- Dark, glassy nose piece of a 164 g beginner's drone. It carries two headlamps and is first to meet a door edge or table corner that comes between the front rotors: 1.5 m/s, or 0.18 J.
- Datum: x from the centreline, y aft, z up from the ground, in mm.
- It butts against the body's nose along a line through (0, −72.3), (±16, −70.3) and (±29.7, −62.3).
- Behind the nose wall, two posts at (±8.3, −68.8) end at z 37.4 and take upright 1.7 mm screws. The wall has openings 4.6 wide in front of them.
- Lamps: 5 mm LEDs facing forward at (±22, z 36.4), with a 5.8 mm flange, 1 thick, whose rear is at y −68.8. Their wires leave aft.
- Rotor tips, 58 mm from shafts at (±84, −74), can droop to about z 45.
- 20,000 a year.

A dark glassy part that takes the knocks points to smoked polycarbonate, which is tougher than ABS and can be tinted right through. It is injection moulded and drawn toward the nose, so the outside has no parting line across its face.

The shell is 1.2 mm thick. In front of each lamp the corner stays solid round an oval cup, which widens forward to let the light spread. Left solid beside the cup too, that corner would be up to about 4 mm thick, over three times the shell, and would sink or hold voids that show in a glassy part. So it is cored from behind: the hollow reaches forward beside the cup and follows its flare, with 1.2 to 1.4 mm between them at the cup's mid-height and more toward its top and bottom. A hollow with a straight side, beside a cup 1.8 mm wider toward the centreline, would thin that wall to 0.84 mm at the front, in the corner that takes the knocks. Straight above and below the cup's floor it is 2.9 and 2.5 mm thick, and about 3.3 mm at the cup's upper corners, which leaves no room for a sound core between two 1.2 mm walls; a sink or void may still show there, and must be looked for on the first mouldings. The LED's flange rests on a 1 mm wall behind the cup, and the lens passes through a 5.1 mm hole.

Two lugs, 4.2 mm wide and 1.5 thick, reach through the nose wall and lie on the posts. The screws go in from above, so none shows from outside. Their holes run across the draw, which costs the mould two small pin slides.

The top follows a low arch and stays near z 44 where the rotor tips pass. Its outer front edges are rounded to 0.8 mm, since a sharp one would chip first. The rims of the lamp cups are rounded to 0.2 mm for the same reason. They end 0.7 mm outboard of the two front corners; the wider cup would cut away the rounding of those corners over some 4.5 mm of height.

CAD program (FreeCAD, mm):

```python
"""Visor."""

import math
import FreeCAD as App
import Part
from FreeCAD import Vector

WALL = 1.2
RIB_DRAFT = 0.55
CLEAR_D = 1.9
NOSE = [(14.5, -79.6), (28.7, -71.3), (30.1, -58)]
NOSE_BOW = 1.1
BROW = [(16, -70.3), (29.7, -62.3)]
BROW_BOW = 2
ROOF_R, ROOF_Y, ROOF_Z = 315, -3, 51.4
CROWN = (16.2, -0.9)
EAVES = [(18, -1.4), (27, -1.5), (34, -8.3)]
VISOR_SCREW, VISOR_SEAT, VISOR_LUG = (8.3, -68.8), 37.4, (4.2, 1.5)  # the lug's width and thickness
VISOR_CHIN = [(0, 34.3), (12.5, 34.3, -0.9), (22, 30.8), (34, 31.6)]  # (x, z)
VISOR_BLEND, RIM_BLEND = 0.8, 0.2  # the outer front edges, and the rims of the lamp cups
PANEL_X, PANEL_LINE, PANEL_SIDE = 13.2, [(-82, 40.3), (-60, 46.7)], 3.6  # the sunk panel between the lamps' brows, (y, z)
MARK_Y, MARK = -74.2, (2, 0.2)  # width and depth of the two marks on it
LAMP_AT, LAMP_Y, LAMP_D = (22, 36.4), -68.8, 5
CUP_FLOOR_Y = LAMP_Y - 2
FAR = 100


def outline(corners, inset=0.0):
    """The corners (a, b) of a counterclockwise polygon, with its sides moved inward by the inset."""
    points = [Vector(a, b, 0) for a, b in corners]
    outs = [Vector(q.y - p.y, p.x - q.x, 0).normalize() for p, q in zip(points, points[1:] + points[:1])]
    return [p - (a + b) * (inset / (1 + a.dot(b))) for p, a, b in zip(points, outs[-1:] + outs, outs)]


def both(half):
    """The corners of a symmetric outline from those of its +x half."""
    return list(half) + [(-a, b) for a, b in half[::-1]]


def span(a0, a1, b0, b1):
    return [(a0, b0), (a1, b0), (a1, b1), (a0, b1)]


def centred(at, width, length):
    return span(at[0] - width / 2, at[0] + width / 2, at[1] - length / 2, at[1] + length / 2)


def taper(height, draft):
    return height * math.tan(math.radians(draft))


def upright(half, start, end, bow=0.0, inset=0.0):
    """A symmetric prism from z = start to end, whose front side bulges by the bow."""
    points = outline(both(half), inset)
    left, right = points[-1], points[0]
    if bow:
        depth = bow * (right.x - left.x) / (2 * half[0][0])
        front = Part.Arc(left, Vector(0, left.y - depth, 0), right).toShape()
    else:
        front = Part.LineSegment(left, right).toShape()
    face = Part.Face(Part.Wire(Part.makePolygon(points).Edges + [front]))
    return face.translated(Vector(0, 0, start)).extrude(Vector(0, 0, end - start))


def section(corners, y, inset=0.0):
    """A closed polygon through corners (x, z) at y."""
    points = [Vector(p.x, y, p.y) for p in outline(corners, inset)]
    return Part.makePolygon(points + points[:1])


def prism(corners, start, end, inset=0.0, draft=0.0, true_at=None):
    """A prism along y that narrows by the draft; it has its drawn size at true_at, or at start."""
    true_at = start if true_at is None else true_at
    turn = math.copysign(1, end - start)
    return Part.makeLoft([section(corners, y, inset + taper((y - true_at) * turn, draft)) for y in (start, end)], True, True)


def roof(inset=0.0):
    """The top of the body: a parabolic crown between stepped eaves."""
    points = outline(both([(EAVES[-1][0], -40), *EAVES[::-1], CROWN]), inset)
    points = [Vector(p.x, ROOF_Y, ROOF_Z + p.y) for p in points]
    half = len(points) // 2
    right, left = points[half - 1], points[half]
    crown = Part.BezierCurve()
    crown.setPoles([right, Vector(0, ROOF_Y, right.z - 2 * CROWN[1]), left])
    sides = Part.makePolygon(points[half:] + points[:half])
    face = Part.Face(Part.Wire(sides.Edges + [crown.toShape()]))
    # swung along the roof's arch
    centre, axis = Vector(0, ROOF_Y, ROOF_Z - ROOF_R), Vector(1, 0, 0)
    return face.rotated(centre, axis, -14).revolve(centre, axis, 31)


def chin(inset=0.0):
    """What is cut away under the visor: below its outer edges, and below its raised middle with a cone at each side."""
    start, end, true_at, draft = -56, -84, -79, 1
    (x1, z1, bow), (x2, z2), (x3, z3) = VISOR_CHIN[1:]
    middle = z2 - x2 * (z3 - z2) / (x3 - x2)
    low = prism([(x3, 20), (x3, z3), (0, middle), (-x3, z3), (-x3, 20)], start, end, -inset, -draft, true_at)
    high = prism(span(-x2 - 0.6, x2 + 0.6, 25, z1), start, end, -inset, -draft, true_at)

    p, q = outline(both([(x3, 20), (x3, z3), (x2, z2), (x1, z1)]), -inset)[2:4]
    chord = (q - p).Length
    bow = abs(bow) * chord / math.hypot(x2 - x1, z2 - z1)
    radius = (chord ** 2 / 4 + bow ** 2) / (2 * bow)
    out = Vector(q.y - p.y, p.x - q.x, 0).normalize()
    centre = (p + q) * 0.5 + out * (radius - bow)
    for side in (1, -1):
        high = high.cut(Part.makeCone(radius + taper(start - true_at, draft), radius + taper(end - true_at, draft), start - end,
                                      Vector(side * centre.x, start, centre.y), Vector(0, -1, 0)))
    return low, high


def visor_form(inset=0.0):
    form = upright(NOSE, 28, 50, NOSE_BOW, inset).common(roof(inset))
    for tool in chin(inset):
        form = form.cut(tool)
    panel = Part.makeLoft([section(both([(PANEL_X, z), (PANEL_X + PANEL_SIDE, z + 2)]), y, -inset) for y, z in PANEL_LINE], True, True)
    form = form.cut(panel).removeSplitter()
    if not inset:
        front = []
        for face in form.Faces:
            u0, u1, v0, v1 = face.ParameterRange
            normal = face.normalAt((u0 + u1) / 2, (v0 + v1) / 2)
            if abs(normal.z) < 0.01 and normal.y < 0:
                front += face.Edges
        edges = [e for e in form.Edges if e.BoundBox.YMin < BROW[1][1] and any(e.isSame(f) for f in front)]
        form = form.makeFillet(VISOR_BLEND, edges)
    return form


def visor_room(inset=WALL):
    """The visor's hollow; it reaches forward beside the lamps' cups and leaves a wall round them."""
    room = upright([(LAMP_AT[0], -84), (LAMP_AT[0], LAMP_Y - 1), (40, LAMP_Y - 1), (40, -50)], 20, 60)
    return visor_form(inset).common(room.cut(lamp_cup(1, inset)).cut(lamp_cup(-1, inset)))


def behind_brow():
    return upright([*BROW, (FAR, BROW[1][1]), (FAR, 0)], 0, FAR, BROW_BOW)


def lamp_cup(side, wall=0.0):
    """A lamp's cup, which ends outboard of the front corner's rounding; or, with a wall, what stays solid round it.
    That is taller than the wall needs, since no core fits above and below the cup."""
    rims = [(LAMP_Y - 1 if wall else CUP_FLOOR_Y, LAMP_AT[0], 4.9, 3.2), (-81, LAMP_AT[0] - 1, 6.2, 4.3)]
    wires = []
    for y, x, a, b in rims:
        a, b = a + wall, b + 3 * wall
        centre = Vector(side * x, y, LAMP_AT[1])
        ends = [centre + Vector(a, 0, 0), centre + Vector(0, 0, b)]
        if b > a:
            ends.reverse()  # the major axis comes first
        wires.append(Part.Wire([Part.Ellipse(ends[0], ends[1], centre).toShape()]))
    return Part.makeLoft(wires, True)


def lug_hole(side):
    return Part.makeCylinder(CLEAR_D / 2, FAR - VISOR_SEAT + 1, Vector(side * VISOR_SCREW[0], VISOR_SCREW[1], VISOR_SEAT - 1))


def make_visor():
    visor = visor_form().cut(lamp_cup(1)).cut(lamp_cup(-1))
    # the cups' rims are the only closed openings in a face so far
    rims = [edge for face in visor.Faces for wire in face.Wires if not wire.isSame(face.OuterWire) for edge in wire.Edges]
    visor = visor.makeFillet(RIM_BLEND, rims)
    visor = visor.cut(visor_room())
    for side in (1, -1):
        visor = visor.cut(Part.makeCylinder((LAMP_D + 0.1) / 2, 15, Vector(side * LAMP_AT[0], -60, LAMP_AT[1]), Vector(0, -1, 0)))
    visor = visor.cut(behind_brow())
    (y0, z0), (y1, z1) = PANEL_LINE
    for side in (1, -1):
        x, y = side * VISOR_SCREW[0], VISOR_SCREW[1]
        mark_z = z0 + (MARK_Y - y0) * (z1 - z0) / (y1 - y0) - MARK[1] + 1
        visor = visor.cut(prism(centred((x, mark_z), MARK[0], 2), MARK_Y, 15 - FAR, draft=-2))
        # a lug that reaches in through the nose wall, for an upright screw
        lug = prism(centred((x, VISOR_SEAT + VISOR_LUG[1] / 2), *VISOR_LUG), NOSE[0][1], y + VISOR_LUG[0] / 2, draft=RIB_DRAFT, true_at=y)
        visor = visor.fuse(lug).removeSplitter()
    for side in (1, -1):
        visor = visor.cut(lug_hole(side))
    return visor


result = make_visor()
Part.show(result)
```
